This is the fixed half of a drone arm's folding joint. The datum is the butt face on the arm's axis; x runs outward.

**Inboard.** Two ring clamps, 35 mm bore and 10 wide, sit at x = −100 and −54. An M3 screw comes from above at x = −100. A stop touches the inner end at x = −109. The body's wall, with a 44 mm hole, has its outside face at x = −33, and a rubber ring on a 43 mm barrel seals it, backed at x = −26.

**Outboard.** The moving half has a 14 mm thick tongue, rounded at 5.5 mm about a vertical 5 mm pin at y = 15. It folds 110° towards +y and must stop at both ends. A lock sleeve with an M45 × 1.5 thread, its mouth at x = −22, pulls the halves together.

Leads with a 15.6 × 8.2 mm plug pass through. Thrust bends the joint with 60 N·m, and 66 at the outer clamp. Make 900 a year.

Nearly everything here is round about the arm's axis, so I turn it from 6061-T6 bar and mill only the fold.

The tail is 35 mm for the clamps and bored to 28. At the outer clamp, 66 N·m gives 27 MPa. An M3 hole takes the retaining screw. Next come the 43 mm barrel, a 49 mm flange that backs the rubber ring and stays 1 mm clear of the sleeve, and the M45 thread with its relief.

A slot 14.2 mm wide and 10 deep takes the tongue, and the ears beside it hold the pin in a 4.98 mm press fit. The flat face stops the arm when open. A bevel cut back by 55°, half the fold, meets its partner when folded.

The way for the leads is 18 mm, enough for the plug's corners. It flares at the butt face, but the slot breaks into it behind the flare, and its floor leaves an edge 15 mm long at x = −10, on the +y side, where the wires bend and slide as the arm folds. Left square, that edge could chafe through their insulation, so I round it to 1 mm.

The part in FreeCAD (millimetres):

```python
"""Hinge root."""

import math
import FreeCAD as App
import Part
from FreeCAD import Vector

LEAD_IN = 0.5
CLAMP_R = (150, 196)
TUBE_D = 35
FOLD_R = 250
FOLD = 110
PIN_Y = 15
PIN_D = 5
PIN_PRESS = 0.02
BARREL_D, WAY_D, KNUCKLE_R, KNUCKLE_FILLET, TONGUE_T, FORK_DEEP = 43, 18, 5.5, 2, 14, 10
ROOT_END, ROOT_COLLAR, ROOT_BORE, ROOT_BORE_END = -109, -46, 28, -30
WAY_FLARE = (1, 2.5)  # the leads' way passes an XT60 plug, and widens by this radius over this length at the butt face
SLOT_ROUND = 1  # on the edge between the slot's floor and the leads' way, where the wires bend
LOCK_THREAD, LOCK_PITCH, LOCK_FROM, LOCK_TO = 45, 1.5, -20.5, -11  # M45 x 1.5 on the root
FLANGE_X, ROOT_FLANGE = -23, (49, 3)
SPIGOT_BORE = 25
X_AXIS = Vector(1, 0, 0)


def lathe(profile):
    """A turned piece from its half section: (radius, length) corners."""
    points = [Vector(x, r, 0) for r, x in profile]
    section = Part.Face(Part.makePolygon(points + points[:1]))
    return section.revolve(Vector(0, 0, 0), X_AXIS, 360)


def knuckle_round(pin, along, out):
    """Points of the fillet between a face through the pin's axis and the knuckle: on the face, midway, on the knuckle."""
    on_face = pin + along * math.sqrt((KNUCKLE_R + KNUCKLE_FILLET) ** 2 - KNUCKLE_FILLET ** 2)
    centre = on_face + out * KNUCKLE_FILLET
    on_knuckle = pin + (centre - pin) * (KNUCKLE_R / (KNUCKLE_R + KNUCKLE_FILLET))
    middle = (on_face - centre) + (on_knuckle - centre)
    return on_face, centre + middle * (KNUCKLE_FILLET / middle.Length), on_knuckle


def knuckle_plan():
    """Plan of the root's half of the fold, with its knuckle round the pin.
    The butt faces meet when the arm is open, the bevels when it is folded."""
    far = BARREL_D
    half = math.radians(FOLD / 2)
    pin = Vector(0, PIN_Y, 0)
    butt = knuckle_round(pin, Vector(0, -1, 0), Vector(1, 0, 0))
    bevel = knuckle_round(pin, Vector(-math.sin(half), math.cos(half), 0), Vector(math.cos(half), math.sin(half), 0))
    edges = [
        Part.Arc(butt[0], butt[1], butt[2]).toShape(),
        Part.Arc(butt[2], pin + Vector(KNUCKLE_R, 0, 0), bevel[2]).toShape(),
        Part.Arc(bevel[2], bevel[1], bevel[0]).toShape(),
    ]
    edges += Part.makePolygon([
        bevel[0],
        Vector(-far * math.tan(half), PIN_Y + far, 0),
        Vector(-3 * far, PIN_Y + far, 0),
        Vector(-3 * far, -far, 0),
        Vector(0, -far, 0),
        butt[0],
    ]).Edges
    return Part.Face(Part.Wire(edges))


def funnel(bore):
    """How far the point of a drill of that size leads into the leads' way."""
    return (bore - WAY_D) / 2 / math.tan(math.radians(59))


LOCK_RELIEF, FLARE_R = LOCK_THREAD - 1.5 * LOCK_PITCH, WAY_D / 2 + WAY_FLARE[0]
BLANK_END = KNUCKLE_R + 1  # the blank stands proud of the knuckle, which is then cut from it
ROOT_OUTSIDE = [(TUBE_D / 2 - LEAD_IN, ROOT_END), (TUBE_D / 2, ROOT_END + LEAD_IN), (TUBE_D / 2, ROOT_COLLAR), (BARREL_D / 2, ROOT_COLLAR), (BARREL_D / 2, FLANGE_X - ROOT_FLANGE[1]), (ROOT_FLANGE[0] / 2, FLANGE_X - ROOT_FLANGE[1]),
                (ROOT_FLANGE[0] / 2, FLANGE_X), (LOCK_RELIEF / 2, FLANGE_X), (LOCK_RELIEF / 2, LOCK_FROM), (LOCK_THREAD / 2, LOCK_FROM), (LOCK_THREAD / 2, LOCK_TO), (BARREL_D / 2, LOCK_TO + 1), (BARREL_D / 2, BLANK_END)]
ROOT_INSIDE = [(FLARE_R, BLANK_END), (FLARE_R, 0), (WAY_D / 2, -WAY_FLARE[1]), (WAY_D / 2, ROOT_BORE_END + funnel(SPIGOT_BORE)), (SPIGOT_BORE / 2, ROOT_BORE_END),
               (ROOT_BORE / 2, ROOT_BORE_END), (ROOT_BORE / 2, ROOT_END + LEAD_IN), (ROOT_BORE / 2 + LEAD_IN, ROOT_END)]
FORK_W = TONGUE_T + 0.2

# the room for the tongue, down to a floor with a rounded edge
slot_x = -FORK_DEEP - 2 * SLOT_ROUND
low, high = WAY_D / 2, WAY_D / 2 + BARREL_D
slot_edges = Part.makePolygon([
    Vector(slot_x, low, -FORK_W / 2),
    Vector(slot_x, high, -FORK_W / 2),
    Vector(slot_x, high, FORK_W / 2),
    Vector(slot_x, low, FORK_W / 2),
]).Edges
slot_edges.append(Part.Arc(
    Vector(slot_x, low, FORK_W / 2),
    Vector(slot_x, low - FORK_W / 2, 0),
    Vector(slot_x, low, -FORK_W / 2),
).toShape())
slot = Part.Face(Part.Wire(slot_edges)).extrude(Vector(2 * FORK_DEEP, 0, 0))

floor_y = 0.002 - WAY_D / 2  # a hair inside the way, so that the round crosses its wall
round_start = Vector(-FORK_DEEP, floor_y - SLOT_ROUND, 0)
round_end = Vector(-FORK_DEEP - SLOT_ROUND, floor_y, 0)
round_middle = Vector(-FORK_DEEP - SLOT_ROUND * (1 - math.sqrt(0.5)), floor_y - SLOT_ROUND * (1 - math.sqrt(0.5)), 0)
floor_edges = [Part.Arc(round_start, round_middle, round_end).toShape()]
floor_edges += Part.makePolygon([
    round_end,
    Vector(-2 * FORK_DEEP, floor_y, 0),
    Vector(-2 * FORK_DEEP, floor_y - 2 * BARREL_D, 0),
    Vector(-FORK_DEEP, floor_y - 2 * BARREL_D, 0),
    round_start,
]).Edges
floor = Part.Face(Part.Wire(floor_edges)).revolve(Vector(0, 0, 0), X_AXIS, 360)
slot = slot.cut(floor)

root = lathe(ROOT_OUTSIDE + ROOT_INSIDE)
fold = knuckle_plan().translated(Vector(0, 0, -BARREL_D)).extrude(Vector(0, 0, 2 * BARREL_D))
root = root.common(fold)
root = root.cut(slot)
root = root.cut(Part.makeCylinder((PIN_D - PIN_PRESS) / 2, BARREL_D, Vector(0, PIN_Y, -BARREL_D / 2)))
root = root.cut(Part.makeCylinder(3 / 2, TUBE_D / 2, Vector(CLAMP_R[0] - FOLD_R, 0, TUBE_D / 4)))

result = root.removeSplitter()
Part.show(result)
```
